A pump head needs its spout, which drops alcohol rub into an open palm. Datum: the head's outer face, on the socket's axis; the pump's axis lies 15.5 mm inward.

The socket is 8.0 mm at its mouth, rounded 0.4 mm, and 7.85 mm over its inner part, 10.2 mm deep. Beyond it a slot, 2.6 mm wide and 6.6 high, runs on to 14.6 mm. Behind a flat 13.2 mm in, the slot opens into a wider space. From there liquid reaches the socket through a 3.3 mm duct.

The spout must not turn, leak or work loose. Its tip may reach 49 mm out at most, and has to point down and forward. It shouldn't dribble between doses. People push down on the tip with 25 N, and it may keep 1 mm of droop at most. Tooling should be simple; we make 50,000 a year.

A bent bore needs either two cores that meet in the elbow or a bend made later. For simple tooling I mould a straight PP tube on one core pin, snap it into the head, then warm the tip and bend it 40 degrees down. The bend's radius is 7.5 mm, about one tube diameter.

The plug is 8 mm across and 10 long, 0.15 mm tight, and seals the socket. The mould parts at the shoulder, so no seam crosses the plug. The claws' square catches stand out 0.4 mm and can't be drawn off lengthwise, so the mould also needs two small slides, which close round the claws behind the plug. Two claws, 2.4 mm wide, pass through the slot and snap behind the flat by 0.35 mm each. They hold the spout in and stop it turning.

The tip's middle is 37 mm out. At the plug's root, 25 N x 37 mm over 50 mm³ is 18.5 MPa; PP yields near 30. The lasting droop is to be tested.

The bore narrows from 4.4 mm to 2.7 at the outlet, small enough to hold the alcohol between doses. Outside, the tube thins from 9.2 to 6 mm.

The part in FreeCAD (millimetres):

```python
"""Nozzle."""

import FreeCAD as App
import Part
from FreeCAD import Vector
from math import radians, tan

DRAFT_ANGLE, CORE_ANGLE = 1, 0.6  # walls; bores and long cores
CORE_DRAFT = tan(radians(CORE_ANGLE))
LAND = 2.5
PLAY = 0.2  # running fits
BARB_H = 0.4
SPOUT_X = 15.5
CATCH_X = 2.3  # from the pump's axis to the flat in the head, behind which the spout's claws snap
ROOT_D, ELBOW_D, TIP_D = 9.2, 7.4, 6
ELBOW_X, TIP_RUN, TIP_ANGLE, ELBOW_R = 28, 12, 40, 7.5
PLUG_D = 8
PLUG_LENGTH = 10
PLUG_BORE = 4.4
ELBOW_BORE = 3.2
PLUG_ROOT_R = 0.4  # it seats in the socket's rounded mouth
CLAW_D = 6.5
CLAW_W = 2.4
CLAW_NOSE = 1
CLAW_CATCH = CATCH_X - PLAY - SPOUT_X
OUTLET_D = 2.7  # alcohol stays put in an outlet under 3 across
SETBACK = ELBOW_R * tan(radians(TIP_ANGLE / 2))


def tip_plane():
    """At the elbow's corner, looking toward the tip."""
    return App.Placement(Vector(ELBOW_X, 0, 0), App.Rotation(Vector(0, 1, 0), TIP_ANGLE))


def polygon(points, z=0):
    """Face with the corners (x, y), at height z."""
    return Part.Face(Part.makePolygon([Vector(x, y, z) for x, y in [*points, points[0]]]))


def turned(points):
    """Solid of revolution about the x axis, from the corners (x, r)."""
    return polygon(points).revolve(Vector(0, 0, 0), Vector(1, 0, 0), 360)


def rim(solid, x, r):
    """Circular edges of radius r about the x axis, at x."""
    return [
        e for e in solid.Edges
        if isinstance(e.Curve, Part.Circle) and abs(e.Curve.Center.x - x) < 1e-5 and abs(e.Curve.Radius - r) < 1e-5
    ]


def straight_spout(*end):
    """Claws, plug and tapered tube, as far as the corners (x, r) of its far end."""
    r, claw_r, nose = PLUG_D / 2, CLAW_D / 2, CLAW_CATCH - CLAW_NOSE
    root, heel = (0, r + (PLUG_LENGTH - LAND) * CORE_DRAFT), (-PLUG_LENGTH, claw_r)
    points = [(nose, PLUG_BORE / 2), (nose, claw_r - 0.2), (CLAW_CATCH - 0.2, claw_r + BARB_H), (CLAW_CATCH, claw_r + BARB_H),
              (CLAW_CATCH, claw_r), heel, (-PLUG_LENGTH, r - 0.2), (0.5 - PLUG_LENGTH, r), (LAND - PLUG_LENGTH, r),
              root, (0, ROOT_D / 2), *end]
    spout = turned(points)
    spout = spout.makeFillet(PLUG_ROOT_R, rim(spout, *root))
    spout = spout.makeFillet(0.3, rim(spout, *heel))

    # of the barbed sleeve, only a claw above and one below are left
    back = nose - 1
    narrowing = (-PLUG_LENGTH - back) * tan(radians(DRAFT_ANGLE))
    side = polygon(
        [(-PLUG_LENGTH, CLAW_W / 2), (-PLUG_LENGTH, PLUG_D), (back, PLUG_D), (back, CLAW_W / 2 - narrowing)],
        -PLUG_D / 2,
    ).extrude(Vector(0, 0, PLUG_D))
    return spout.cut(side).cut(side.mirror(Vector(0, 0, 0), Vector(0, 1, 0)))


def bent_rod(d):
    """Round rod of diameter d that follows the elbow."""
    circle = Part.makeCircle(d / 2, Vector(elbow, 0, 0), Vector(1, 0, 0))
    return Part.Face(Part.Wire(circle)).revolve(Vector(elbow, 0, -ELBOW_R), Vector(0, 1, 0), TIP_ANGLE)


elbow = ELBOW_X - SETBACK
spout = straight_spout((elbow, ELBOW_D / 2), (elbow, ELBOW_BORE / 2))
bend = bent_rod(ELBOW_D).cut(bent_rod(ELBOW_BORE))
tip = turned([(SETBACK, ELBOW_BORE / 2), (SETBACK, ELBOW_D / 2), (TIP_RUN, TIP_D / 2), (TIP_RUN, OUTLET_D / 2)])
tip.Placement = tip_plane()
nozzle = spout.fuse(bend).fuse(tip).removeSplitter()

result = nozzle
Part.show(result)
```
